The capacitors for our bank arrive as bare aluminium cans, and each can is live. Cover the side and both edges of one; we need 16,000 a year.

The can is 76.2 mm across and 144 long. Measured from its terminal end, a rolled bead 0.9 mm deep runs round it at about 11 mm. The terminal end has a recess 68 across that must stay open. At the other end a separate self-adhesive disc, 71 across, will cover the metal floor and must stick to it as well as to your part.

Neighbouring cans stand at 89 mm pitch and need at least 10 mm of air between them. Cans in the other row differ by up to 400 V. The surface reaches 85 °C. The cover must not slip along the can, and a label is stuck on it.

PET heat-shrink tube suits a round can with a bead: it comes as stock, needs only cutting to length and hot air, and bears 85 °C.

The shrunk wall is 0.35 mm. The covered can is then 76.9 mm across and leaves 12.1 mm of air at 89 pitch, so cooling loses little.

No glue holds it. The tube is cut longer than the can, so that it draws in over both ends, and it also sinks into the bead. These three shapes stop it from sliding.

At the terminal end the lip stops at 68 mm, the edge of the recess. At the closed end it runs in to 60 mm. This gives the 71 mm disc a ring 5.5 mm wide to stick to, and leaves bare floor inside for the rest of its adhesive.

CAD program (FreeCAD, mm):

```python
"""Capacitor sleeve."""

import math

import FreeCAD as App
import Part
from FreeCAD import Vector

CAN_D, CAN_H, CAN_EDGE_R = 76.9, 145, 3
SLEEVE_T, SLEEVE_LIP_D = 0.35, 60
BEAD_Z, BEAD_R, BEAD_DEPTH = 11, 8, 0.9
DISC_T = 0.4
COVER_D = 68
COVER_RECESS = 1


def line(start, end):
    return Part.LineSegment(start, end).toShape()


def arc(center, radius, start, end):
    """An arc in the XZ plane, with its angles in radians from +x towards +z."""
    points = [
        center + Vector(radius * math.cos(a), 0, radius * math.sin(a))
        for a in (start, (start + end) / 2, end)
    ]
    return Part.Arc(*points).toShape()


def can_body(inset):
    """The beaded can, from the outside of its sleeve inward by inset."""
    radius = CAN_D / 2 - inset
    bottom, top = inset, CAN_H - DISC_T - inset
    edge_r = CAN_EDGE_R - inset
    bead_r = BEAD_R + inset
    round_r = BEAD_R - inset

    # The rounds beside the bead touch both the can wall and the bead
    bead_x = CAN_D / 2 + BEAD_R - BEAD_DEPTH
    round_x = radius - round_r
    angle = math.acos((bead_x - round_x) / (bead_r + round_r))
    round_dz = (bead_r + round_r) * math.sin(angle)

    profile = Part.Wire([
        line(Vector(0, 0, bottom), Vector(radius - edge_r, 0, bottom)),
        arc(Vector(radius - edge_r, 0, bottom + edge_r), edge_r, -math.pi / 2, 0),
        line(Vector(radius, 0, bottom + edge_r), Vector(radius, 0, BEAD_Z - round_dz)),
        arc(Vector(round_x, 0, BEAD_Z - round_dz), round_r, 0, angle),
        arc(Vector(bead_x, 0, BEAD_Z), bead_r, math.pi + angle, math.pi - angle),
        arc(Vector(round_x, 0, BEAD_Z + round_dz), round_r, -angle, 0),
        line(Vector(radius, 0, BEAD_Z + round_dz), Vector(radius, 0, top - edge_r)),
        arc(Vector(radius - edge_r, 0, top - edge_r), edge_r, 0, math.pi / 2),
        line(Vector(radius - edge_r, 0, top), Vector(0, 0, top)),
        line(Vector(0, 0, top), Vector(0, 0, bottom)),
    ])
    return Part.Face(profile).revolve(Vector(0, 0, 0), Vector(0, 0, 1), 360)


sleeve = can_body(0).cut(can_body(SLEEVE_T))
sleeve = sleeve.cut(Part.makeCylinder(SLEEVE_LIP_D / 2, CAN_H))
sleeve = sleeve.cut(Part.makeCylinder(COVER_D / 2, COVER_RECESS))

result = sleeve
Part.show(result)
```
